- Grease inlet of a sealed swivel on a submersible, closed by a screw cap between services.
- Datum: outer face of the sealing washer, distances outward.
- Inward: the washer, 14 × 18 × 1.5 mm, lies on a 21 mm boss with a G1/4 hole, threaded 9.6 mm deep from the boss's face.
- Outward: the cap is 20 mm across with an M14 × 1 thread. Screwed on, its mouth stands at 4 mm, and the free face of its 13 × 4 rubber disc would lie at 12.9 mm; the disc needs about 0.6 mm of squeeze.
- Grease at 0.5 bar; sea water outside.
- It is tightened with an ordinary spanner and stays put when the cap is undone.
- 200 a year.

Two threads on one axis with a hole through them make a turned part. Free-cutting C360 brass would suit the small threads but not the sea: salt water leaches its zinc and would leave the hexagon and the M14 thread weak and porous. The nipple is therefore of dezincification-resistant brass CW602N, which also turns well. The sea wets the cap's thread too, so the cap's designer is asked for the same brass.

The spanner's hexagon is 17 mm across flats and 3.5 mm high, which leaves 0.5 mm under the cap's mouth. The cap therefore stops on its rubber disc and not on the hexagon. The outer end stands at 13.5 mm and so presses 0.6 mm into the disc.

Under the hexagon a collar, 13.8 mm across and 1.2 long, centres the 14 mm washer. A relief 11 mm across and 2 mm wide follows, where the G1/4 thread runs out. The thread ends 9 mm below the hexagon, 7.5 mm into the boss. The M14 thread has a 2 mm relief too. Both threads loosen the same way, so the G1/4 thread is set with anaerobic sealant, which holds the nipple when the cap is undone.

The 5 mm bore passes the grease and leaves 3 mm of wall at the thinnest relief. The hexagon's corners are cut back to a 19 mm round.

The part in FreeCAD (millimetres):

```python
"""Port nipple, of dezincification-resistant brass CW602N; its G1/4 thread is set with anaerobic sealant."""

import math

import FreeCAD as App
import Part
from FreeCAD import Vector

PORT_THREAD = 13.157
PORT_THREAD_LENGTH = 9
NIPPLE_HEX = 17
NIPPLE_HEX_H = 3.5
NIPPLE_BORE = 5
PORT_COLLAR = (13.8, 1.2)  # centres the washer
CAP_THREAD = 14
CAP_PITCH = 1
NIPPLE_NOSE = 10


def half_section(corners):
    points = [Vector(0, d / 2, z) for d, z in corners]
    return Part.Face(Part.makePolygon(points + points[:1]))


NIPPLE_D, NIPPLE_END = NIPPLE_HEX + 2, NIPPLE_HEX_H + NIPPLE_NOSE
PORT_RELIEF, CAP_RELIEF = (11, 2), (CAP_THREAD - 1.6 * CAP_PITCH, 2)  # diameter and width
PORT_RELIEF_Z = -PORT_COLLAR[1] - PORT_RELIEF[1]
# corners (diameter, z), up the outside and down the bore
NIPPLE = [
    (PORT_THREAD - 2 * 1, -PORT_THREAD_LENGTH),
    (PORT_THREAD, -PORT_THREAD_LENGTH + 1),
    (PORT_THREAD, PORT_RELIEF_Z),
    (PORT_RELIEF[0], PORT_RELIEF_Z),
    (PORT_RELIEF[0], -PORT_COLLAR[1]),
    (PORT_COLLAR[0], -PORT_COLLAR[1]),
    (PORT_COLLAR[0], 0),
    (NIPPLE_D - 2 * 0.3, 0),
    (NIPPLE_D, 0.3),
    (NIPPLE_D, NIPPLE_HEX_H - 0.3),
    (NIPPLE_D - 2 * 0.3, NIPPLE_HEX_H),
    (CAP_RELIEF[0], NIPPLE_HEX_H),
    (CAP_RELIEF[0], NIPPLE_HEX_H + CAP_RELIEF[1]),
    (CAP_THREAD, NIPPLE_HEX_H + CAP_RELIEF[1]),
    (CAP_THREAD, NIPPLE_END - 0.7),
    (CAP_THREAD - 2 * 0.7, NIPPLE_END),
    (NIPPLE_BORE, NIPPLE_END),
    (NIPPLE_BORE, -PORT_THREAD_LENGTH),
]

nipple = half_section(NIPPLE).revolve(Vector(0, 0, 0), Vector(0, 0, 1), 360)

hex_radius = NIPPLE_HEX / 2 / math.cos(math.radians(30))
hex_points = [
    Vector(hex_radius * math.cos(math.radians(60 * k)), hex_radius * math.sin(math.radians(60 * k)), 0)
    for k in range(6)
]
hexagon = Part.Face(Part.makePolygon(hex_points + hex_points[:1])).extrude(Vector(0, 0, NIPPLE_HEX_H))
nipple = nipple.cut(Part.makeCylinder(NIPPLE_D, NIPPLE_HEX_H).cut(hexagon))

result = nipple.removeSplitter()
Part.show(result)
```
